Design the floor of a small quadcopter's body. Datum: body centre on the plate's upper face, x left, y to the tail.

Four 5.5 mm thick arms lie on it. M3 screws come up through it at (±27.6, ±23.1), (±15.25, ±15.25) and (±12.5, ±28.5). Standoffs stand on it at (±12.5, -65) and (±12.8, 87), also on M3 screws. Two camera side plates stand in it on tabs of 2.5 x 8 mm at (±11.3, -44). A lamp board, 16 mm round with a flat 7 mm from its centre on the tail side, lies at the origin between the arms' roots, shines downward through a 12 mm circle and must not turn.

Each arm lifts 16 N at (±83, ±69.5). The battery can put 17 N on the standoffs, at worst all on the tail pair. Mass counts in every gram. It meets grass and gravel. We need 3,000 a year.

Low mass and a long unsupported tail set this plate. I rout it from 2.5 mm 7075-T6 and anodise it. One piece runs from nose to tail, about 160 mm, with wings out to the arm screws and a waist between them.

Six windows on the centre line take out weight. Beside the tail windows two rails of 4.2 mm remain. With all 17 N on the tail standoffs, 51 mm behind the first tail window's front edge, they see about 100 MPa, a fifth of the yield stress.

Screw holes are 3.2 mm. The tab slots have 0.1 mm of play, and their corners are relieved with 1.1 mm holes, because a router leaves a radius where the tab is square. The lamp board gets a seat 0.5 mm deep with the same flat, so it can't turn, over a 12 mm hole. Outer edges are broken by 0.4 mm.

CAD program (FreeCAD, mm):

```python
"""Bottom plate. Here z = 0 is its underside; the upper face, the brief's datum, is at z = 2.5."""

import math
import FreeCAD as App
import Part
from FreeCAD import Vector

MOTOR_X, MOTOR_Y = 83, 69.5
ARM_ANGLE = math.degrees(math.atan2(MOTOR_Y, MOTOR_X))
BOTTOM_T = 2.5
CHEEK_T = 2.5
EDGE_BREAK, LEAD_IN = 0.4, 0.3
M3_CLEAR = 3.2
NOSE_POST, MID_POST, TAIL_POST = (12.5, -65), (12.5, 28.5), (12.8, 87)
BODY_HALF = 16.2
STACK = 30.5  # standard M3 flight stack pattern
WING_END, WING_SCREW = 43.5, 36  # along the arm
BOTTOM_WINDOWS = [(8.5, -41, -28), (9, -25, -11), (9, 11, 33), (12, 36, 57.5), (12, 60.5, 82)]  # half width, from y, to y
LAMP_D = 16
LAMP_WINDOW = 12
LAMP_FLAT = 7
LAMP_SEAT = 0.5
LAMP_PLAY = 0.1
TAB_Y, TAB_W, TAB_PLAY, TAB_RELIEF = -44, 8, 0.1, 1.1
CAMERA_W = 20.1


def outline(points):
    """A flat shape from its corners (x, y, radius)."""
    corners = [Vector(x, y, 0) for x, y, radius in points]
    arcs = []
    for i, corner in enumerate(corners):
        radius = points[i][2]
        back = (corners[i - 1] - corner).normalize()
        ahead = (corners[(i + 1) % len(corners)] - corner).normalize()
        half_angle = back.getAngle(ahead) / 2
        inward = (back + ahead).normalize()
        reach = radius / math.tan(half_angle)
        middle = corner + inward * (radius / math.sin(half_angle) - radius)
        arcs.append((corner + back * reach, middle, corner + ahead * reach))
    edges = []
    for i, arc in enumerate(arcs):
        edges.append(Part.Arc(*arc).toShape())
        edges.append(Part.LineSegment(arc[2], arcs[(i + 1) % len(arcs)][0]).toShape())
    return Part.Face(Part.Wire(edges))


def both_sides(half):
    """The corners of a shape that is symmetric about x = 0, from those of its +x half."""
    return half + [(-p[0], *p[1:]) for p in half[::-1] if p[0]]


def fore(points):
    return [(p[0], -p[1], *p[2:]) for p in points[::-1]]


def pair(x, y):
    return [(x, y), (-x, y)]


def four(x, y):
    return [(x, y), (-x, y), (-x, -y), (x, -y)]


def on_arm(along, across=0, *radius):
    """A point of the rear left arm; across counts toward the aircraft's side."""
    c, s = math.cos(math.radians(ARM_ANGLE)), math.sin(math.radians(ARM_ANGLE))
    return (along * c + across * s, along * s - across * c, *radius)


WING_HOLES, STACK_HOLES, MID_HOLES = four(*on_arm(WING_SCREW)), four(STACK / 2, STACK / 2), four(*MID_POST)
END_HOLES = pair(*NOSE_POST) + pair(*TAIL_POST)
CHEEK_X = CAMERA_W / 2
WING = [on_arm(WING_END, 6.7, 5), on_arm(WING_END, -8.4, 5)]
WAIST = (10.6, 0, 11)
NOSE = [(0, -69.9, 2), (8.4, -66.2, 2.2), (10.8, -68.7, 2), (BODY_HALF, -68.7, 3.5)]


def rims(plate, d):
    """The edges of a plate's holes of that diameter, on both faces."""
    return [e for e in plate.Edges
            if len(e.Vertexes) == 1 and isinstance(e.Curve, Part.Circle) and abs(e.Curve.Radius - d / 2) < 1e-4]


def tab_slots():
    """Slots for the camera plates' tabs, with drilled reliefs in their corners."""
    wide, long = CHEEK_T + TAB_PLAY, TAB_W + TAB_PLAY
    slots = []
    for x, y in pair(CHEEK_X + CHEEK_T / 2, TAB_Y):
        slots.append(Part.makeBox(wide, long, BOTTOM_T, Vector(x - wide / 2, y - long / 2, 0)))
        for dx, dy in four((wide - 0.7) / 2, (long - 0.7) / 2):
            slots.append(Part.makeCylinder(TAB_RELIEF / 2, BOTTOM_T, Vector(x + dx, y + dy, 0)))
    return slots


def window(half, near, far):
    """A lightening window on the centre line."""
    return outline(both_sides([(half, near, 3), (half, far, 3)]))


def lamp_outline(grow=0.0):
    """Round, with a flat that turns its socket to the front."""
    radius, flat, corner = LAMP_D / 2 + grow, LAMP_FLAT + grow, 2 + grow
    # centre of the rounded corner between the flat and the circle
    y = flat - corner
    x = math.sqrt((radius - corner) ** 2 - y ** 2)
    angle = math.atan2(y, x)
    middle = (angle + math.pi / 2) / 2
    end_x, end_y = radius * math.cos(angle), radius * math.sin(angle)
    mid_x, mid_y = x + corner * math.cos(middle), y + corner * math.sin(middle)
    return Part.Face(Part.Wire([
        Part.Arc(Vector(-end_x, end_y, 0), Vector(0, -radius, 0), Vector(end_x, end_y, 0)).toShape(),
        Part.Arc(Vector(end_x, end_y, 0), Vector(mid_x, mid_y, 0), Vector(x, flat, 0)).toShape(),
        Part.LineSegment(Vector(x, flat, 0), Vector(-x, flat, 0)).toShape(),
        Part.Arc(Vector(-x, flat, 0), Vector(-mid_x, mid_y, 0), Vector(-end_x, end_y, 0)).toShape(),
    ]))


side = [*WING, (BODY_HALF, 24.6, 4)]
tail = [(BODY_HALF + 0.3, 90.7, 3.5), (9, 90.7, 2), (6, 88, 3)]
up = Vector(0, 0, BOTTOM_T)

plate = outline(both_sides(NOSE + fore(side) + [WAIST] + side + tail)).extrude(up)
plate = plate.makeChamfer(EDGE_BREAK, [e for e in plate.Edges if abs(e.CenterOfMass.z - BOTTOM_T / 2) > 1])
plate = plate.cut(outline(both_sides([(0, -64, 1.6), (7, -61.3, 1.6), (7, -58, 1.6), (4.5, -56, 1.6), (4.5, -47, 2), (0, -44.5, 2)])).extrude(up))
plate = plate.cut([window(*size).extrude(up) for size in BOTTOM_WINDOWS])
plate = plate.cut(tab_slots())
plate = plate.cut([Part.makeCylinder(M3_CLEAR / 2, BOTTOM_T, Vector(x, y, 0))
                   for x, y in WING_HOLES + STACK_HOLES + MID_HOLES + END_HOLES])
plate = plate.makeChamfer(LEAD_IN, rims(plate, M3_CLEAR))
plate = plate.cut(Part.makeCylinder(LAMP_WINDOW / 2, BOTTOM_T))
lamp_seat = lamp_outline(LAMP_PLAY).extrude(Vector(0, 0, LAMP_SEAT))
plate = plate.cut(lamp_seat.translated(Vector(0, 0, BOTTOM_T - LAMP_SEAT)))

result = plate
Part.show(result)
```
